- Closes the lower part of a 12 kV disconnector's frame and stiffens the rail carrying three posts.
- Datum: main shaft; x towards the breaker, z up, y along the shaft. Side members at y = ±350 mm.
- Rail: 4 mm steel angle. Web's inner face at x = 31, from z = -75 to -169; lip's free edge at x = -19, z = -165. From y = 322 to the side member, all below z = -135 is cut away for the interlock bar.
- Post bolts at z = -120, y = 0 and ±250: an M16, and an M8 30 mm either side, tightened along x through this part.
- Open bushings, 55 mm in radius and reaching 160 mm from the shaft, point 62° below horizontal towards -x.
- An earth braid reaches x = -22. The customer's sheet starts at z = -250.
- Interlock bar: inner face at y = 337. It passes through from x = -13 upward and mustn't slide inward.
- Load: 300 N at 205 mm, or 62 Nm of twist, per post.
- Dry room; 1,000 a year.

The rail is the reason this is more than a cover. As an open angle it has a torsion constant of 144 x 4³ / 3 = 3,070 mm⁴. Half the posts' twist, 93 Nm, would turn its last 100 mm by about 2 degrees. A sheet welded from web to lip makes it a closed box, except in the last 28 mm at the interlock bar, where the lip is cut away. Even if the other end takes all 186 Nm, the box, with 4 x 2,400² / 87 = 265,000 mm⁴, turns by only about 0.2 degrees up to the farthest post, slots left out. So 2 mm steel is enough.

The sheet is laser-cut, folded once, welded in and painted. It slopes at 32 degrees from vertical, close to the open bushings' 28, and clears them by about 3 mm. At the fold it turns straight down, 15 mm behind the braid, to the frame's lower edge.

Three slots of 80 x 50 mm let a socket reach the post bolts. Seen along the bolts, they are still 41 mm high.

A notch 13.5 mm wide at one end lets the interlock bar through. Its edge stands 0.5 mm from the bar's inner face and keeps the bar in its track.

The model, in FreeCAD:

```python
"""Lower partition."""

from math import cos, radians, tan

import FreeCAD as App
import Part
from FreeCAD import Vector

SHAFT_Z = 250
POLES = (-250, 0, 250)
FRAME_X = 35
FRAME_Y = 350
FRAME_T = 4
FLANGE = 50
FLANGE_X = FRAME_T - FRAME_X
POST_Z = 120
PARTITION_T, KNEE_X, KNEE_Z, SLOPE = 2, -38, -193, 32
ACCESS = (80, 50)  # for a socket spanner
BUSH_L = 4
SHIM_T = 1
DISC_T = 10
THRUST_Y = FRAME_Y - BUSH_L - 0.5  # end play against the bushes
ROTOR_Y = THRUST_Y - SHIM_T - DISC_T
BAR_PLAY = 0.5
BAR_Y = ROTOR_Y + 2.5
PARTITION_NOTCH_X = -13


def on_slope(x):
    """A point of the lower partition's middle plane."""
    return Vector(x, 0, KNEE_Z + (x - KNEE_X) / tan(radians(SLOPE)))


EDGE = PARTITION_T / 2 * cos(radians(SLOPE))
LOWER_PARTITION_PATH = [Vector(KNEE_X, 0, -SHAFT_Z), Vector(KNEE_X, 0, KNEE_Z), on_slope(-FLANGE_X - EDGE)]


def folded(path, t, length, inside=1):
    """Sheet folded along y; inside: the radius in thicknesses."""
    start, knee, end = path
    u = (knee - start).normalize()
    v = (end - knee).normalize()
    # normals of the two flats, towards the inside of the bend
    m = Vector(u.z, 0, -u.x)
    n = Vector(v.z, 0, -v.x)
    middle = (m + n).normalize()
    radius = (inside + 0.5) * t
    center = knee - u * (radius * tan(u.getAngle(v) / 2)) + m * radius
    r_in, r_out = radius - t / 2, radius + t / 2

    outer = [center - d * r_out for d in (m, middle, n)]
    inner = [center - d * r_in for d in (n, middle, m)]
    start_out, start_in = start - m * (t / 2), start + m * (t / 2)
    end_out, end_in = end - n * (t / 2), end + n * (t / 2)
    profile = Part.Wire([
        Part.LineSegment(start_out, outer[0]).toShape(),
        Part.Arc(*outer).toShape(),
        Part.LineSegment(outer[2], end_out).toShape(),
        Part.LineSegment(end_out, end_in).toShape(),
        Part.LineSegment(end_in, inner[0]).toShape(),
        Part.Arc(*inner).toShape(),
        Part.LineSegment(inner[2], start_in).toShape(),
        Part.LineSegment(start_in, start_out).toShape(),
    ])
    profile.translate(Vector(0, -length / 2, 0))
    return Part.Face(profile).extrude(Vector(0, length, 0))


def slot(length, width, height):
    """Slot along y, centred on the origin."""
    r = width / 2
    s = length / 2 - r
    z = -height / 2
    a, b = Vector(r, -s, z), Vector(r, s, z)
    c, d = Vector(-r, s, z), Vector(-r, -s, z)
    profile = Part.Wire([
        Part.LineSegment(a, b).toShape(),
        Part.Arc(b, Vector(0, s + r, z), c).toShape(),
        Part.LineSegment(c, d).toShape(),
        Part.Arc(d, Vector(0, -s - r, z), a).toShape(),
    ])
    return Part.Face(profile).extrude(Vector(0, 0, height))


def partition(path):
    """Closes its rail into a stiff box, and slopes clear of the open bushings."""
    x = KNEE_X - (POST_Z + KNEE_Z) * tan(radians(SLOPE))
    sheet = folded(path, PARTITION_T, 2 * FRAME_Y)
    access = slot(*ACCESS, 2 * PARTITION_T)
    tilt = App.Rotation(Vector(0, 1, 0), 90 + SLOPE)
    for y in POLES:
        place = App.Placement(Vector(x, y, -POST_Z), tilt)
        sheet = sheet.cut(access.transformed(place.toMatrix()))
    return sheet


sheet = partition(LOWER_PARTITION_PATH)

# keeps the interlock bar on its guides
notch = Part.makeBox(2 * FLANGE, FLANGE, FRAME_T, Vector(0, 0, -FRAME_T / 2))
place = App.Placement(
    on_slope(PARTITION_NOTCH_X) + Vector(0, BAR_Y - BAR_PLAY, 0),
    App.Rotation(Vector(0, 1, 0), SLOPE - 90),
)
sheet = sheet.cut(notch.transformed(place.toMatrix()))

result = sheet
Part.show(result)
```
